This pin carries one planet wheel of a gearbox's output stage, and needles roll directly on it. Measure from the carrier's face.

The carrier is toughened steel. Its hole is reamed to 9.97, with a flat, vented floor 9.5 below the face. On the face lie a 0.5 mm thrust washer (10 x 16), a 16 mm wide planet on a needle cage for a 10 mm raceway, and a second such washer. The planet needs about 0.3 mm of end play and must not come off. Another carrier turns past, 19.2 above the face.

At worst the planet pushes sideways with 2,720 N, 8.65 above the face. It turns at up to 450 rpm on the pin, in grease. Pin and planet are assembled before they go into the carrier. We need 12,000 a year.

Needles need a hard, round track, so the pin is 16MnCr5, case-hardened and ground to 10.00 mm. Cold heading forms the head without turning the whole pin down from 14 mm bar, which pays at 12,000 a year.

The head, 14 across and 1.2 thick, keeps washers and planet on. The pin is 26.8 long under it: 9.5 in the hole, 17.0 for the stack and 0.3 of play. Pressing it down to the hole's floor therefore sets the end play without a gauge. The head ends 18.5 above the face, 0.7 short of the next carrier.

One straight diameter serves as both raceway and press fit, with 0.03 mm of interference, so it is ground in one pass. The tip tapers to 9.2 over 1 mm to start the pin in its hole. Bending at the carrier's face is 2,720 x 8.65/98 = 240 MPa.

The part in build123d (millimetres):

```python
"""Output pin."""

import math
from collections import namedtuple
from types import SimpleNamespace
from build123d import *

BREAK = 0.3
Bearing = namedtuple("Bearing", "code bore outer width land edge grams")
B7205 = Bearing("7205 B-2RS", 25, 52, 15, 33.6, 1, 130)  # 40 degrees of contact; two stand back to back and bear as if 50 apart
BORE_CLIP = SimpleNamespace(t=2, groove=55, slot=2.15, edge=4.5, lug=6.7, back=4.7, hole=2.5, gap=7.6)  # DIN 472 52 x 2
MODULE = 0.9
RING_TEETH = 72
OUTPUT_STAGE = SimpleNamespace(sun=24, planet=24, face=16, plate=11)
INPUT_STAGE = SimpleNamespace(sun=18, planet=27, face=10, plate=7)
for stage in (OUTPUT_STAGE, INPUT_STAGE):
    stage.ratio = 1 + RING_TEETH / stage.sun
    stage.radius = MODULE * (stage.sun + stage.planet) / 2
PIN_D, PIN_TIP_D, PIN_LEAD, PIN_HEAD_D, PIN_HEAD_T = 10, 9.2, 1, 14, 1.2
PIN_FLOOR = 1.5
PLANET_PLAY = 0.3
WASHER_T = 0.5
FRONT_BEARING_Z = -2
MIDDLE_CLIP_Z = FRONT_BEARING_Z + B7205.width
REAR_BEARING_Z = MIDDLE_CLIP_Z + BORE_CLIP.t
SHAFT_SHOULDER_Z = REAR_BEARING_Z + B7205.width
CARRIER_GAP = 0.7
OUTPUT_STAGE.z = SHAFT_SHOULDER_Z + 1 + OUTPUT_STAGE.plate  # the face that the pins stand on
for stage in (OUTPUT_STAGE, INPUT_STAGE):
    stage.pin = stage.face + 2 * WASHER_T + PLANET_PLAY
FIRST_CARRIER_Z = OUTPUT_STAGE.z + OUTPUT_STAGE.pin + PIN_HEAD_T + CARRIER_GAP
INPUT_STAGE.z = FIRST_CARRIER_Z + INPUT_STAGE.plate
Round, Bevel = namedtuple("Round", "size"), namedtuple("Bevel", "size")


def trace(points, closed=True):
    """The path through corners (a, b) or (a, b, Round or Bevel), as (point, radius): an arc leads to the point if the radius isn't 0, to the left if it is positive."""
    path = []
    for k, corner in enumerate(points):
        here = Vector(*corner[:2])
        if len(corner) == 2 or not closed and k in (0, len(points) - 1):
            path.append(((here.X, here.Y), 0))
            continue
        back, ahead = ((Vector(*p[:2]) - here).normalized() for p in (points[k - 1], points[(k + 1) % len(points)]))
        size, arc = corner[2].size, isinstance(corner[2], Round)
        reach = size / math.tan(math.radians(back.get_angle(ahead)) / 2) if arc else size
        start, end = here + back * reach, here + ahead * reach
        path += [((start.X, start.Y), 0), ((end.X, end.Y), math.copysign(size, ahead.cross(back).Z) if arc else 0)]
    return path


def arc_centre(a, b, radius):
    """The centre of the short arc from a to b, which turns left if the radius is positive."""
    chord = math.dist(a, b)
    off = math.copysign(math.sqrt(max(radius**2 - chord**2 / 4, 0)), radius) / chord
    return (a[0] + b[0]) / 2 - off * (b[1] - a[1]), (a[1] + b[1]) / 2 + off * (b[0] - a[0])


def arc(a, b, radius):
    centre = Vector(arc_centre(a, b, radius))
    return Edge.make_three_point_arc(a, centre + ((Vector(a) + Vector(b)) / 2 - centre).normalized() * abs(radius), b)


def outline(points, plane=Plane.XY):
    """The sketch inside those corners."""
    path = trace(points)
    edges = [arc(a, b, r) if r else Edge.make_line(a, b) for (a, _), (b, r) in zip(path[-1:] + path, path) if math.dist(a, b) > 1e-6]
    face = Face(Wire(edges))
    return plane.location * (face if face.normal_at().Z > 0 else -face)


def half_section(profile):
    """The sketch of a turned piece, from corners (diameter, z)."""
    return outline([(p[0] / 2, *p[1:]) for p in profile], Plane.XZ)


def pin_profile(stage):
    """The carrier's face is at z = 0."""
    tip, top = PIN_FLOOR - stage.plate, stage.pin + PIN_HEAD_T
    return [(0, tip), (PIN_TIP_D, tip), (PIN_D, tip + PIN_LEAD), (PIN_D, stage.pin), (PIN_HEAD_D, stage.pin), (PIN_HEAD_D, top, Bevel(BREAK)), (0, top)]


stage = OUTPUT_STAGE

with BuildPart() as pin:
    revolve(half_section(pin_profile(stage)), Axis.Z)

result = pin.part
```
